This ball screw nut carries thrust from three circuits to a carriage. Datum: the flange's outer face, and clockwise from its top.

- Carriage: 28 H7 bore; six M5 screws on a 38 mm circle, at 45, 90, 135, 225, 270 and 315 degrees; bed 22 mm below the axis.
- Shaft: 16 mm outside, left-hand, 5 mm lead.
- Balls: 3.175 mm on a 16.8 mm circle, 45 degree contact, 0.002 mm off each flank.
- Three deflectors, 12.9 x 5.9 mm, round-ended, slanted 30 degrees to the circumference, opposite to the thread. Centres, midway between groove turns: 17, 23.67 and 30.33 mm; 18, 258 and 138 degrees.
- A 21.9 x 3.9 mm wiper ring in each end, keyed by a radial M3 screw at the top, 2.4 mm in.
- M6 x 1 grease nipple, reachable when mounted.
- Thrust 1.5 kN, 6 kN in a jam.
- 20,000 a year, without thread grinding.

Hard raceways are needed in a body full of holes and threads, so I choose 16MnCr5: turned and milled soft, then case hardened. The groove is chased right through and lapped afterwards; barrel and flange face are ground true to it, with an undercut at the flange for the wheel. Form E of DIN 509 would relieve only the barrel: its 0.6 mm fillet would reach 0.3 mm out over the flange face, where the wheel must pass. So the undercut is form F, which also goes 0.2 mm into the face. There it runs out at 31.6 mm diameter, 0.45 mm short of the bolt holes.

The groove's root is 20 mm across, leaving 4 mm of wall under the barrel. The 17.6 mm bore clears the shaft by 0.8 mm a side. Windows of 13 x 6 mm give the deflectors 0.05 mm a side, and their round ends suit a milling cutter. 

A 48 mm flange holds the bolt circle, and flats 40 mm apart clear the bed by 2 mm. Its 10 mm thickness leaves 1.7 mm each side of the countersunk M6 port, which enters the rim between two bolt holes. A 2 mm passage carries grease to the bore, 0.9 mm behind the wiper recess. The recesses are 22 x 4.3 mm. Overall length is 42 mm.

The model, in CadQuery:

```python
"""Nut. Z runs from the flange's outer face into the barrel; +X is the top, and angles run from there toward +Y."""

from math import atan, cos, degrees, pi, radians, sin, sqrt
import cadquery as cq

LEAD = 5
TWIST = -360 / LEAD  # degrees that the left-hand groove winds for each mm along the axis
BALL_D, BALL_CIRCLE = 3.175, 16.8
LEAD_ANGLE = degrees(atan(LEAD / (pi * BALL_CIRCLE)))
ARCH_R, CONTACT, FLANK = 1.68, 45, 70  # Gothic arch: its radius, where the ball bears, where it runs out straight
BALL_PLAY = 0.002  # to each flank: 0.011 of backlash. Each nut gets it from grade 10 balls in size groups 0.002 apart
ARCH_DR, ARCH_DZ = ((ARCH_R - BALL_D / 2 - BALL_PLAY) * f(radians(CONTACT)) for f in (cos, sin))
NUT_L, BARREL_D = 42, 28  # g6, for a size 16 nut housing
FLANGE_D, FLANGE_T, FLATS, EDGE = 48, 10, 40, 0.3
BOLT_D, BOLT_CIRCLE = 5.5, 38  # for M5
BOLT_ANGLES = [side + step for side in (90, 270) for step in (-45, 0, 45)]
RELIEF_W, RELIEF_D, RELIEF_R, RELIEF_RAMP = 2.5, 27.4, 0.6, 1.1  # grinding undercut to DIN 509 F
FACE_RELIEF, FACE_RELIEF_D = 0.2, 31.6  # its depth into the flange face, and where it runs out there
RECESS_D = 22
RECESS_L, RECESS_R, BORE_D = 4.3, 0.5, 17.6
PORT_D, PORT_SINK_D, PORT_ANGLE = 6, 6.6, 112.5  # M6 x 1, open as sold: the machine's grease nipple shuts it
PORT_L, PORT_DRILL_D, PORT_DRILL_L = 6, 5, 8
PASSAGE_D, PASSAGE_AT = 2, 6.2  # off the port's middle, to leave a wall behind the wiper
SET_D, SET_AT = 3, 2.4  # M3
WINDOW_L, WINDOW_W, WINDOW_SLANT = 13, 6, 30
WINDOW_AT, WINDOW_ANGLE = 17, 18
CIRCUITS = 3
WINDOWS = [(WINDOW_AT + k * (LEAD + LEAD / CIRCUITS), WINDOW_ANGLE - k * 360 / CIRCUITS) for k in range(CIRCUITS)]
WIPER_GAP = 0.05  # to the recess, the crest and the groove; damp nylon swells away from the shaft
WIPER_D = RECESS_D - 2 * WIPER_GAP
POCKET_L = 1.4


def polar(r, angle, z):
    return cq.Vector(r * cos(radians(angle)), r * sin(radians(angle)), z)


def radial(z, angle, r=0):
    """A plane at radius r that looks away from the screw's axis; its y runs along that axis."""
    return cq.Plane(polar(r, angle, z), xDir=polar(1, angle + 90, 0), normal=polar(1, angle, 0))


def on_groove(z):
    """Where the nut's groove passes z. Each window lies on the land half a lead beside it."""
    return cq.Location((0, 0, z), (0, 0, (WINDOW_ANGLE + TWIST * (z - WINDOW_AT - LEAD / 2)) % 360))


def wound(section):
    """A section (radius, z) swept one turn along the thread."""
    path = cq.Wire.makeHelix(LEAD, LEAD, BALL_CIRCLE / 2, lefthand=True)
    return section.sweep(path, isFrenet=True)


def arch(lean=0):
    """The ball groove's section. With a lean of the lead angle it stands square to the balls' way."""
    rim, flank = BALL_CIRCLE / 2 - ARCH_DR, radians(FLANK)
    tip = (rim + sqrt(ARCH_R**2 - ARCH_DZ**2), 0)
    r, z, mouth = rim + ARCH_R * cos(flank), ARCH_R * sin(flank) - ARCH_DZ, ARCH_R / sin(flank) - ARCH_DZ
    return (
        cq.Workplane("XZ")
        .transformed(rotate=(-lean, 0, 0))
        .moveTo(r, z)
        .radiusArc(tip, ARCH_R)
        .radiusArc((r, -z), ARCH_R)
        .lineTo(rim, -mouth)
        .lineTo(rim, mouth)
        .close()
    )


SET_SEATS = [radial(z, 0, WIPER_D / 2 - POCKET_L) for z in (SET_AT, NUT_L - SET_AT)]

nut = (
    cq.Workplane("XZ")
    .moveTo(RECESS_D / 2 + EDGE, 0)
    .lineTo(FLANGE_D / 2 - EDGE, 0)
    .lineTo(FLANGE_D / 2, EDGE)
    .lineTo(FLANGE_D / 2, FLANGE_T - EDGE)
    .lineTo(FLANGE_D / 2 - EDGE, FLANGE_T)
    .lineTo(FACE_RELIEF_D / 2, FLANGE_T)
    .lineTo(RELIEF_D / 2 + RELIEF_R, FLANGE_T - FACE_RELIEF)
    .radiusArc((RELIEF_D / 2, FLANGE_T - FACE_RELIEF + RELIEF_R), RELIEF_R)
    .lineTo(RELIEF_D / 2, FLANGE_T + RELIEF_W - RELIEF_RAMP)
    .lineTo(BARREL_D / 2, FLANGE_T + RELIEF_W)
    .lineTo(BARREL_D / 2, NUT_L - EDGE)
    .lineTo(BARREL_D / 2 - EDGE, NUT_L)
    .lineTo(RECESS_D / 2 + EDGE, NUT_L)
    .lineTo(RECESS_D / 2, NUT_L - EDGE)
    .lineTo(RECESS_D / 2, NUT_L - RECESS_L + RECESS_R)
    .radiusArc((RECESS_D / 2 - RECESS_R, NUT_L - RECESS_L), RECESS_R)
    .lineTo(BORE_D / 2, NUT_L - RECESS_L)
    .lineTo(BORE_D / 2, RECESS_L)
    .lineTo(RECESS_D / 2 - RECESS_R, RECESS_L)
    .radiusArc((RECESS_D / 2, RECESS_L - RECESS_R), RECESS_R)
    .lineTo(RECESS_D / 2, EDGE)
    .close()
    .revolve(360, (0, 0, 0), (0, 1, 0))
)
groove = wound(arch(lean=LEAD_ANGLE)).val()
nut = nut.cut(cq.Workplane().newObject([groove.moved(on_groove(z)) for z in range(1, NUT_L - 1, LEAD)]))

# Flats and bolt holes
nut = nut.intersect(cq.Workplane().box(FLATS, 2 * FLANGE_D, 3 * NUT_L))
nut = nut.cut(
    cq.Workplane()
    .pushPoints([polar(BOLT_CIRCLE / 2, angle, 0) for angle in BOLT_ANGLES])
    .circle(BOLT_D / 2)
    .extrude(FLANGE_T)
)

# The deflectors' windows slant against the thread
for z, angle in WINDOWS:
    nut = nut.cut(cq.Workplane(radial(z, angle)).slot2D(WINDOW_L, WINDOW_W, WINDOW_SLANT).extrude(BARREL_D))

# Tapped holes for the set screws
for seat in SET_SEATS:
    nut = nut.cut(cq.Workplane(seat).circle(SET_D / 2).extrude(FLANGE_D))

# Grease port, with its passage into the bore behind the wiper
nut = (
    nut.copyWorkplane(cq.Workplane(radial(FLANGE_T / 2, PORT_ANGLE, FLANGE_D / 2)))
    .pushPoints([(0, 0)])
    .cskHole(PORT_D, PORT_SINK_D, 90, PORT_L)
    .pushPoints([(0, 0)])
    .hole(PORT_DRILL_D, PORT_DRILL_L)
)
drill_tip = cq.Solid.makeCone(
    PORT_DRILL_D / 2,
    0,
    0.3 * PORT_DRILL_D,
    pnt=polar(FLANGE_D / 2 - PORT_DRILL_L, PORT_ANGLE, FLANGE_T / 2),
    dir=polar(-1, PORT_ANGLE, 0),
)
nut = nut.cut(cq.Workplane(obj=drill_tip))
nut = nut.cut(cq.Workplane(radial(PASSAGE_AT, PORT_ANGLE)).circle(PASSAGE_D / 2).extrude(FLANGE_D / 2))

result = nut
```
